A guided cart raises its drive unit with two cranks, one at each end of the drive bay. This wall carries a crank's gearmotor and ties the cart's two sides together. 400 are needed a year, one piece for both ends, turned half round at the second. y is from the cart's centreline in the piece's own frame, z from the floor.

- Sides: inner faces at y = ±231. A deck lies above z = 190.
- At one end a castor wheel 75 high swings underneath, and a deck butts against the wall at z 100 to 108.
- Gearmotor: 23.7 boss at y -65, z 140; four M5 screws at y -43 and -92, z 118 and 162.
- Crank load: up to 600 N vertically, 28 from the wall's face.
- Cables: grommets for a 36 hole at y ±208, z 155.
- Junction box at one end: M4 screws at y 55 and 135, z 145.
- At the other end, a socket must pass straight through to four screws at y -22 and 27, z 106 and 150.
- Indoor use, wet-mopped floors.

Everything here is a hole pattern in one plane, so the wall is a flat laser-cut plate of S235, welded between the sides and powder coated with the frame. At 8 mm it holds the overhung motor without folds or ribs.

It is 462 wide and runs from z = 90, 15 above the castor wheel, to z = 190 under the deck. The motor's boss gets a 24 hole and its screws get 5.5.

One window of 63 x 58 gives the socket its way to all four screws. It leaves a rim of 9 below and 33 above. With 600 N at the crank, the bending at the centreline is about 50 N m. Over the 79 between the rims' middles that is 630 N, or 9 MPa in the lower rim. The load also stands 32 from the plate's middle and twists it with 19 N m, of which 7 N m pass the window. They push the rims opposite ways out of the plane with 87 N each. Over the window's 63 that bends the lower rim with 2.7 N m, or 29 MPa at most. Together that is 38 MPa, a sixth of the steel's 235.

Both ends' holes are in every piece, so one part number serves. The outline's edges are broken by 0.3 for the fitters' hands. So are the window's, on both faces: a hand guides the socket there, and the laser leaves them sharp.

The part in build123d (millimetres):

```python
"""Lift bulkhead."""

from build123d import *

X = Vector(1, 0, 0)
Z = Vector(0, 0, 1)
CLEAR = {3: 3.4, 4: 4.5, 5: 5.5, 6: 6.6, 8: 9, 10: 11}  # clearance holes


def grid(us, vs):
    """Every pair of two rows of values."""
    return [(u, v) for u in us for v in vs]


def both(value):
    return (-value, value)


BODY_W = 470
TOP = 198
FRAME_T = 4
BULKHEAD_T = 8  # also the thickness of the deck above
EDGE_BREAK = 0.3  # brushed onto the cut edges of large sheet pieces that a hand meets
HALF = BODY_W / 2
INNER = HALF - FRAME_T
WALL_TOP = TOP - BULKHEAD_T  # the wall ends under the deck and the sides' bends
LANE_Y = 208
LANE_Z = 155
GROMMET_D = 36
BRIDGE_Z = 160
DROOP, LIFT = 15, 15  # the drive unit's travel down and up
LIFT_WALL_FOOT = 90
LIFT_Y = -65
ROLLER = (10, 30, 9)
LIFT_THROW = (DROOP + LIFT) / 2
PAD_SIZE = (30, 60, 5)
LIFT_Z = BRIDGE_Z - PAD_SIZE[2] - ROLLER[1] / 2 - DROOP + LIFT_THROW
WORM_SCREWS = grid((22, -27), both(22))
WORM_HOLE = 24
JUNCTION_AT = (-95, 145)
JUNCTION_SCREW_YS = both(40)
PIN_STROKE = 50
PIN_FOOT = 118
PIN_CAM_D, PIN_THROW = 70, PIN_STROKE / 2
PIN_CAM_Z = PIN_FOOT + PIN_CAM_D / 2 - PIN_THROW


def place(at, z=Z, x=None):
    """A place with its z and x axes."""
    return Location(Plane(origin=at, x_dir=x, z_dir=z))


def block(xs, ys, zs, mode=Mode.ADD):
    """A box between two values on each axis."""
    with Locations(tuple(sum(pair) / 2 for pair in (xs, ys, zs))):
        Box(*(abs(b - a) for a, b in (xs, ys, zs)), mode=mode)


def rods(spots, way, d, length, mode=Mode.ADD):
    """Round bars from these points."""
    with Locations(*[place(spot, way) for spot in spots]):
        Cylinder(d / 2, length, align=(Align.CENTER, Align.CENTER, Align.MIN), mode=mode)


def drill(spots, way, d, depth):
    """Holes from these points."""
    rods(spots, way, d, depth, Mode.SUBTRACT)


def upright(spots, x):
    """Points of a bulkhead at one x."""
    return [(x, y, z) for y, z in spots]


def worm_spots(y, z, way):
    """Where a worm motor's screws pass a bulkhead; its can points along y * way."""
    return [(y - way * u, z + v) for u, v in WORM_SCREWS]


def lift_bulkhead_blank():
    with BuildPart() as wall:
        block((0, BULKHEAD_T), both(INNER), (LIFT_WALL_FOOT, WALL_TOP))
        drill([(0, y, LANE_Z) for y in both(LANE_Y)], X, GROMMET_D, BULKHEAD_T)
        drill([(0, LIFT_Y, LIFT_Z)], X, WORM_HOLE, BULKHEAD_T)
        drill(upright(worm_spots(LIFT_Y, LIFT_Z, -1), 0), X, CLEAR[5], BULKHEAD_T)
        drill([(0, y - JUNCTION_AT[0], JUNCTION_AT[1]) for y in JUNCTION_SCREW_YS], X, CLEAR[4], BULKHEAD_T)
        with BuildSketch(Plane.YZ):  # lets a socket through to the four screws behind the wall
            with Locations((2.5, PIN_CAM_Z)):
                RectangleRounded(63, 58, 6)
        extrude(amount=BULKHEAD_T, mode=Mode.SUBTRACT)
    return wall.part


blank = lift_bulkhead_blank()
t = BULKHEAD_T

with BuildPart() as piece:
    add(blank)
    skins = [face for face in piece.faces() if 2 * face.area > t * sum(edge.length for edge in face.edges())]
    rims = [edge for face in skins for wire in face.wires() if len(wire.edges()) > 1 for edge in wire.edges()]  # of the outline and the window; a round hole's rim is a single edge
    chamfer([edge for edge in rims if rims.count(edge) == 1], EDGE_BREAK)

result = piece.part
```
